A crossed roller bearing carries the forearm of a press tending arm, and its position along the axis sets how deep a face gear meshes. Castings and gears vary, so the position must be adjusted at assembly.

- Bearing outer ring: 135 mm outside, 12 mm wide, in a 135 mm H7 bore.
- Behind it: a shoulder, open inside 128 mm, with a 0.5 mm chamfer on that edge.
- In front of it: a clamp ring's spigot, 126 to 134.96 mm. The gap there is counted with the clamp ring's flange 0.1 mm clear of the housing, so that its screws clamp the bearing.
- Gap on each side of the bearing: 0.5 mm on average, 0.3 to 0.7 mm in practice. Each is to be filled to 0.01 mm.
- Total clamping force: about 24 kN.
- Must not settle in service; stands in gear oil.
- Two per arm, 3000 a year.

Adjustment to 0.01 mm without threads or grinding on the spot means choosing from a graded set. I make flat rings from 0.3 to 0.7 mm in steps of 0.01 mm; the middle size is 0.5 mm. The fitter gauges each gap and picks one ring for it, which avoids a soft stack of thin foils.

The ring is 128 mm inside, level with the opening in the shoulder, and 134.7 mm outside, so it drops into the bore with 0.15 mm to spare all round. The shoulder's chamfer takes the contact out to 129 mm. That leaves an area of 1180 mm², and 24 kN presses it with only about 20 MPa.

Spring steel is hard enough not to take the print of the faces. The outline is laser-cut, which needs no tool for a ring this large, and both sides are ground to thickness.

The model, in build123d:

```python
"""J4 shim."""

import math
from collections import namedtuple
from build123d import *

Hole = namedtuple("Hole", "at out d depth thread ream counterbore countersink", defaults=(0, False, (0, 0), 0))
WAYS = {sign + name: Vector(*(float(sign + "1") * (k == i) for k in range(3))) for i, name in enumerate("XYZ") for sign in "+-"}
PITCH = {2.5: 0.45, 3: 0.5, 4: 0.7, 5: 0.8, 6: 1, 8: 1.25, 10: 1.5, 16: 2}
CLEARANCE = {3: 3.4, 4: 4.5, 5: 5.5, 6: 6.6, 8: 9, 10: 11, 16: 18}
REAMER_STOCK, REAMER_STOP = 0.5, 0.5  # a large reamer takes this off the diameter, and stops this short of the drill's point


def on(way, level, points=((0, 0),), frame=Location()):
    """Places on the face that looks that way; a point gives the two other coordinates, in the order x, y, z."""
    k, plane = "XYZ".index(way[1]), Plane(frame)
    out = plane.from_local_coords(WAYS[way]) - plane.origin
    return [(plane.from_local_coords((*p[:k], level, *p[k:])), out) for p in points]


def clear(places, m, depth, **more):
    return [Hole(*p, CLEARANCE[m], depth, **more) for p in places]


ABOVE = 0.2
SHIM_T = 0.5


def polygon(points):
    return Face(Wire.make_polygon([p for p, q in zip(points, [*points[1:], points[0]]) if math.dist(p, q) > 1e-6]))


def spun(points, place=Location()):
    """A solid of revolution about z through corners (radius, z) or (radius, z, fillet)."""
    face = polygon([p[:2] for p in points])
    for r, z, size in (p for p in points if len(p) == 3):
        face = face.fillet_2d(size, [face.vertices().sort_by_distance((r, z, 0))[0]])
    return place * Solid.revolve(Plane.XZ * face, 360, Axis.Z)


def cut(*tools):
    add(list(tools), mode=Mode.SUBTRACT)


def drill(*patterns):
    """Holes with their drill points, counterbores and countersinks; threads stand at the major diameter."""
    for holes in filter(None, patterns):
        tools = []
        for h in holes:
            r, core = h.d / 2, (h.d - PITCH[h.d]) / 2 if h.thread else (h.d - REAMER_STOCK * (h.ream and h.d > 13)) / 2
            wide, deep = h.counterbore[0] / 2, h.counterbore[1]
            mouth = [(wide, -ABOVE), (wide, deep), (r, deep)] if deep else [(h.countersink / 2 + ABOVE, -ABOVE), (r, h.countersink / 2 - r)] if h.countersink else [(r, -ABOVE)]
            full = h.thread or h.depth - REAMER_STOP
            thread = [(r, full), (core, full)] if core < r else []
            tools.append(spun([(0, -ABOVE), *mouth, *thread, (core, h.depth), (0, h.depth + 0.6 * core)], Plane(h.at, z_dir=-h.out).location))
        cut(*tools)


inside = 128
outside = 134.7
t = SHIM_T
screws = ()
m = 0

with BuildPart() as piece:
    with BuildSketch():
        Circle(outside / 2)
        Circle(inside / 2, mode=Mode.SUBTRACT)
    extrude(amount=t)
    drill(clear(on("+Z", t, screws), m, t))

result = piece.part
```
